A steered wheel turns about an upright M12 bolt in a fork whose legs stand 50 mm apart. This part sits round the bolt, is clamped between the legs with up to 30 kN, and is what the wheel's knuckle turns on. The knuckle has two bronze bushes with 16 mm bores, which close by up to 0.045 mm when pressed in. Over the bushes' 26 mm flanges it is 47.3 mm high. The vehicle's weight, up to 795 N on one wheel, comes down from the upper leg onto the upper flange. Each bush also sees about 2.6 kN sideways. Knuckle and sleeve are slid into the fork together from the side, with no loose washers to hold. Mud and road salt reach it. 600 are made a year.

It is a journal and a clamped spacer at once, so it needs a hard, smooth surface that resists rust: stainless 420, turned, hardened and ground. Road salt can still pit 420, so the sleeve is oiled when it is fitted and looked at for rust at each service.

The outside is 15.94 mm. When a bush has closed by its full 0.045 mm, 0.015 mm of play is left. The bore of 12.2 mm passes the bolt. Under the head a relief, 1.5 mm wide and 15.4 mm in diameter, lets the grinding wheel run out. Its section is 69 mm², so the clamp gives about 430 MPa there, too much for plain structural steel and no trouble for hardened 420.

A head of 26 × 2 mm, as wide as the bush flange, takes the weight and replaces a thrust washer. The length of 49.7 mm slips into the fork with 0.3 mm to spare, which the bolt draws shut. Under the head 47.7 mm remain, so the knuckle has 0.4 mm of end play. A 1 mm chamfer on the head's rim leads it into the gap.

The part in FreeCAD (millimetres):

```python
"""Kingpin sleeve."""

import FreeCAD as App
import Part
from FreeCAD import Vector

BUSH_FLANGE_D = 26
SLEEVE_D = 15.94
SLEEVE_BORE = 12.2
SLEEVE_EDGE = 0.3
HEAD_T, HEAD_LEAD, RELIEF_W, RELIEF_D = 2, 1, 1.5, 15.4  # a sleeve's head takes the thrust, and its chamfer leads it into the gap
FIT_PLAY = 0.3  # the fork is welded on a gauge, so much wider than the sleeve; the bolt draws it shut
FORK_GAP = 50
KINGPIN_SLEEVE_L = FORK_GAP - FIT_PLAY  # it hangs in the knuckle by its head


def turned(corners):
    """A section of (radius, z) corners, revolved about z."""
    points = [Vector(x, 0, z) for x, z in corners]
    face = Part.Face(Part.makePolygon(points + points[:1]))
    return face.revolve(Vector(0, 0, 0), Vector(0, 0, 1), 360)


length = KINGPIN_SLEEVE_L

r, head, bore = SLEEVE_D / 2, BUSH_FLANGE_D / 2, SLEEVE_BORE / 2
sleeve = turned([
    (bore, -SLEEVE_EDGE),
    (bore + SLEEVE_EDGE, 0),
    (head - HEAD_LEAD, 0),
    (head, -HEAD_LEAD),
    (head, -HEAD_T),
    (RELIEF_D / 2, -HEAD_T),
    (RELIEF_D / 2, -HEAD_T - RELIEF_W),
    (r, -HEAD_T - RELIEF_W),
    (r, -length + SLEEVE_EDGE),
    (r - SLEEVE_EDGE, -length),
    (bore + SLEEVE_EDGE, -length),
    (bore, -length + SLEEVE_EDGE),
])

result = sleeve
Part.show(result)
```
